All leads from a robot's lift-off deck meet in one round connector, which a fitter plugs in by hand through a hatch. This part holds the connector's M18 x 1 socket, with its nut of 22 mm across flats, under a level 4 mm plate of 5052; the socket's axis is horizontal and 62 mm below the plate's underside. A hurried hand may push or pull with 100 N along that axis. The deck is a welded assembly, painted afterwards, and 400 brackets are needed a year.

A push of 100 N at 62 mm bends the root with 6.2 N m. A flat 4 mm plate, 52 mm wide there, sees 45 MPa, half of what 5052 bears beside a weld. In 3 mm sheet it would be 80 MPa, with little left.

So I need no fold: a laser-cut plate hangs from the deck by a weld along its 52 mm top edge. Toward the socket the moment fades, and the sides taper to 30 mm. The plate ends 15 mm below the axis, which still covers the nut's corners at 12.7 mm. The hole is 18.3 mm, so the socket drops in and its nut holds it. The lower corners are rounded by 8 mm, as hands pass here.

The part in OpenSCAD (millimetres):

```openscad
// Socket bracket. The origin lies on the socket's axis, in the face toward the plug; y points down, and z toward the plug.

$fn = 96;

WALL = 4;
COVER_Z1 = 435;
SKIN = 3;
DECK_SOCKET_Z = 366;
eps = 0.01;

top = DECK_SOCKET_Z - COVER_Z1 + SKIN + WALL;

// The two corners at the socket's end are round, those at the top are sharp.
module outline(r) {
    hull() {
        offset(r) offset(delta = -r)
            polygon([[-26, top], [26, top], [15, 15], [-15, 15]]);
        polygon([[-26, top], [26, top], [0, 0]]);
    }
}

// A hole that goes in along -z.
module bore(d, deep) {
    translate([0, 0, -deep - eps])
        cylinder(d = d, h = deep + 2 * eps);
}

difference() {
    translate([0, 0, -WALL])
        linear_extrude(WALL)
            outline(8);
    bore(18.3, WALL);
}
```
